The part joins a stereo camera to its tilt servo, at the top of a robot's mast. All sizes are from the tilt axis, at the middle of the head.

On one side the servo horn's face is at 27 mm; the horn is 24 mm wide, with four M2 threads on a 14 mm circle and a 5 mm opening for its centre screw. On the other side a ball bearing of 8 mm outside diameter carries the load; it spans 26 to 30 mm, with its 1 mm flange outermost. The camera's mounting plate has its rear face 26 mm ahead of the axis, with M3 holes 13 mm to each side, at 20 and 29 mm above the axis.

The camera tilts through 150°. On the side that the camera sweeps, the servo's carrier inside reaches 23 mm from the axis. If the camera is caught, the servo stalls at 0.98 N m. Used outdoors, in sunlight, close to the lenses. One a year.

Two supports on one axis and a flat seat ahead of them make a U. I laser-cut it from 2 mm aluminium sheet and bend it twice, with an inner radius equal to the thickness. Black paint protects it and keeps glare from the lenses.

The sides stand 54 mm apart inside, on the horn's face and the bearing. The base spans 9 to 34 mm above the axis, under the plate's four screws, so the sides lean from it to the axis. Its nearest inner edge passes √(9² + 24²) = 25.6 mm from the axis, clear of the servo's carrier at 23 mm.

The sides end in arcs of 12.5 mm radius, which cover the horn. At stall each horn screw carries 980 / (4 × 7) = 35 N. The bearing's hole is reamed 0.01 mm under 8 mm for a press fit. An 8 mm hole is left in the middle of the base.

CAD program (build123d, mm):

```python
"""Camera bracket: x is the height above the tilt axis, and z runs back from the base's front face, so the axis lies along y at z = 26. The horn is on the -y side."""

from math import atan2, acos, cos, hypot, sin
from build123d import *

PLY = 2
M2_HOLE = 2.4
M3_CLOSE = 3.2
PRESS = 0.01
HORN_R = 7
HORN_EYE = 5
HORN_HOLES = [(HORN_R, 0), (0, HORN_R), (-HORN_R, 0), (0, -HORN_R)]
PIVOT_BEARING = (3, 4.6, 8, 4)
MAST_HALF = 29
MAST_IN = MAST_HALF - PLY
BRACKET_T, BRACKET_REACH, BRACKET_BASE, BRACKET_SHOULDER, BRACKET_R, BRACKET_EYE = 2, 26, (9, 34), (8, 12), 12.5, 8
BRACKET_SCREWS = [(x, y) for x in (-13, 13) for y in (20, 29)]
CUT = Mode.SUBTRACT


def patch(u0, u1, v0, v1, mode=Mode.ADD, radius=0):
    """A rectangle from edge to edge in the open sketch."""
    with Locations(((u0 + u1) / 2, (v0 + v1) / 2)):
        if radius:
            RectangleRounded(abs(u1 - u0), abs(v1 - v0), radius, mode=mode)
        else:
            Rectangle(abs(u1 - u0), abs(v1 - v0), mode=mode)


def outline(*points, mode=Mode.ADD):
    """A polygon through these points, whichever way round they run."""
    area = sum(a[0] * b[1] - b[0] * a[1] for a, b in zip(points, points[1:] + points[:1]))
    Polygon(*(points if area > 0 else points[::-1]), align=None, mode=mode)


def pegs(d, z0, z1, points=((0, 0),), mode=Mode.ADD):
    """Cylinders along z in the open part."""
    with Locations(*[(x, y, (z0 + z1) / 2) for x, y in points]):
        Cylinder(d / 2, abs(z1 - z0), mode=mode)


def bores(d, z0, z1, points=((0, 0),)):
    pegs(d, z0, z1, points, CUT)


def tangent(point, centre, radius, hand):
    """Where a line from the point touches the circle."""
    du, dv = point[0] - centre[0], point[1] - centre[1]
    angle = atan2(dv, du) + hand * acos(radius / hypot(du, dv))
    return centre[0] + radius * cos(angle), centre[1] + radius * sin(angle)


def channel(y0, y1, height, t):
    """The section of a sheet bent to a U, with an inner radius of one thickness."""
    with BuildSketch(Plane.YZ) as sketch:
        patch(y0, y1, 0, height + 4 * t, radius=2 * t)
        patch(y0 + t, y1 - t, t, height + 6 * t, CUT, radius=t)
        patch(y0, y1, height, height + 4 * t, CUT)
    return sketch.sketch


def bracket_side():
    """The side of the camera bracket: x along its base, y out from the base's outer face."""
    eye, low, high = (0, BRACKET_REACH), (BRACKET_BASE[0], BRACKET_SHOULDER[0]), (BRACKET_BASE[1], BRACKET_SHOULDER[1])
    outline((BRACKET_BASE[0], 0), (BRACKET_BASE[1], 0), high, tangent(high, eye, BRACKET_R, 1), tangent(low, eye, BRACKET_R, -1), low)
    with Locations(eye):
        Circle(BRACKET_R)


with BuildPart() as bracket:
    extrude(channel(-MAST_HALF, MAST_HALF, BRACKET_REACH + BRACKET_R + 1, BRACKET_T), BRACKET_BASE[1] + 1, both=True)
    with BuildSketch(Plane.XZ):
        bracket_side()
    extrude(amount=MAST_HALF + 1, both=True, mode=Mode.INTERSECT)
    bores(M3_CLOSE, 0, BRACKET_T, [(y, x) for x, y in BRACKET_SCREWS])
    bores(BRACKET_EYE, 0, BRACKET_T, [(sum(BRACKET_BASE) / 2, 0)])
    with Locations(Plane.XZ):
        bores(M2_HOLE, MAST_IN, MAST_HALF, [(u, BRACKET_REACH + v) for u, v in HORN_HOLES])
        bores(HORN_EYE, MAST_IN, MAST_HALF, [(0, BRACKET_REACH)])
        bores(PIVOT_BEARING[2] - PRESS, -MAST_HALF, -MAST_IN, [(0, BRACKET_REACH)])

result = bracket.part
```
